- 6,000 a year, four to each air-blown wafer gripper.
- It holds a wafer 0.4 mm off the gripper's metal face and carries sideways force by friction.
- It sits in a blind pocket, 16 mm across, with a flat floor 4 mm below that face and a 0.15 mm eased mouth. It must stay there without glue or screws.
- The wafer may press with up to 55 N if one spacer takes it all. It must not be scratched, and no air may be trapped beneath it.
- A later rubber knob will push into the centre on a 5 mm stem and must be gripped there. The seat may not rise above the metal face.
- When worn, the spacer is pulled out from the front with a small hook that passes through its centre.
- Dry air at 0 to 60 °C; wiped with isopropanol.

Acetal is too soft to scratch the wafer, stands isopropanol and moulds well in small sizes. At 6,000 a year a two-plate mould is worthwhile.

The part is a shallow cup, 4.4 mm tall, so the pocket's floor sets the 0.4 mm. Its wall is 1.4 mm thick. Even 55 N puts only about 1 MPa on the foot. The wafer rests on a half-round bead of 1.1 mm radius, and four notches through the bead let air out.

The outside is 15.9 mm, with four crush ribs reaching 16.2 mm. They take up the moulding's scatter and grip the 16 mm pocket. Their feet taper, as does the rim, to lead the ring in.

In the centre a sleeve with a 4.8 mm bore is split by a cross slot into four jaws that can spread for the rubber knob. They end level with the metal face. Below the web the bore widens to 6.4 mm, which leaves a 0.75 mm ledge for the hook.

The part in build123d (millimetres):

```python
"""Ring spacer, wafer side up; z = 0 is the pocket's floor, 4 mm below the gripper's metal face."""

from math import radians, tan
from build123d import *

RING_D = 16
POCKET_DEPTH = 4
STAND_OFF = 0.4
SPACER_H = POCKET_DEPTH + STAND_OFF
SPACER_PLAY, LEAD_W, LEAD_H = 0.1, 0.25, 0.8  # play in the pocket between the ribs, and the lead-in
RIB_R, RIB_GRIP, RIB_TOP = 0.3, 0.1, 2.4  # crush ribs, RIB_GRIP a side over the pocket; each holds 15 N
RING_RIBS = 4
RING_WALL, ROOT_R, DRAFT, OUTER_DRAFT = 1.4, 0.4, 2, 0.5
BEAD_R, NOTCH_W, NOTCH_FLARE, NOTCH_COUNT = 1.1, 1.3, 12, 4
WEB_TOP = SPACER_H - BEAD_R
JAW_D, JAW_BORE, SLOT_W, SLOT_L = 7.4, 4.8, 1.2, 8.6
FOOT_D, FOOT_BORE = 8.3, 6.4  # the jaws step out below the web: a hook under this ledge pulls a worn ring
UP, DOWN = (Align.CENTER, Align.CENTER, Align.MIN), (Align.CENTER, Align.CENTER, Align.MAX)


def crush_ribs(pocket_d, count):
    """Round ribs with a tapered foot, by which a spacer grips its pocket."""
    with BuildPart() as ribs:
        with Locations((0, 0, LEAD_H)), PolarLocations(pocket_d / 2 + RIB_GRIP - RIB_R, count, 180 / count):
            Cylinder(RIB_R, RIB_TOP - LEAD_H, align=UP)
            Cone(RIB_R - LEAD_W, RIB_R, LEAD_H, align=DOWN)
    return ribs.part


outer, jaw, bore, foot, ledge = (RING_D - SPACER_PLAY) / 2, JAW_D / 2, JAW_BORE / 2, FOOT_D / 2, FOOT_BORE / 2
inner, web_under, slope = outer - RING_WALL, WEB_TOP - RING_WALL, tan(radians(DRAFT))
bead = outer - (WEB_TOP - LEAD_H) * tan(radians(OUTER_DRAFT)) - BEAD_R
ribs = crush_ribs(RING_D, RING_RIBS)
with BuildPart() as ring:
    with BuildSketch(Plane.XZ) as section:
        with BuildLine():
            Polyline((bead + BEAD_R, WEB_TOP), (outer, LEAD_H), (outer - LEAD_W, 0), (inner + web_under * slope, 0),
                     (inner, web_under), (foot, web_under), (foot - web_under * slope, 0),
                     (ledge + web_under * slope, 0), (ledge, web_under),
                     (bore + RING_WALL * slope, web_under), (bore, WEB_TOP), (bore + LEAD_W, POCKET_DEPTH),
                     (jaw - (POCKET_DEPTH - WEB_TOP) * slope, POCKET_DEPTH), (jaw, WEB_TOP),
                     (bead - BEAD_R, WEB_TOP))
            CenterArc((bead, WEB_TOP), BEAD_R, 0, 180)  # the wafer rests on this bead
        make_face()
        roots = (inner, web_under), (foot, web_under), (jaw, WEB_TOP), (bead - BEAD_R, WEB_TOP)
        fillet([section.vertices().sort_by_distance(root)[0] for root in roots], ROOT_R)
    revolve(axis=Axis.Z)
    add(ribs)
    # Notches vent the room inside the bead
    with BuildSketch(Plane.XY.offset(WEB_TOP)), PolarLocations(bead, NOTCH_COUNT):
        Rectangle(3 * BEAD_R, NOTCH_W)
    extrude(amount=SPACER_H, taper=-NOTCH_FLARE, mode=Mode.SUBTRACT)
    # A cross slot splits the sleeve into four jaws, the seat of an optional rubber knob
    with BuildSketch():
        Rectangle(SLOT_L, SLOT_W)
        Rectangle(SLOT_W, SLOT_L)
    extrude(amount=WEB_TOP, taper=DRAFT / 2, mode=Mode.SUBTRACT)
    with BuildSketch(Plane.XY.offset(WEB_TOP)):
        Rectangle(SLOT_L, SLOT_W)
        Rectangle(SLOT_W, SLOT_L)
    extrude(amount=BEAD_R, mode=Mode.SUBTRACT)

result = ring.part
```
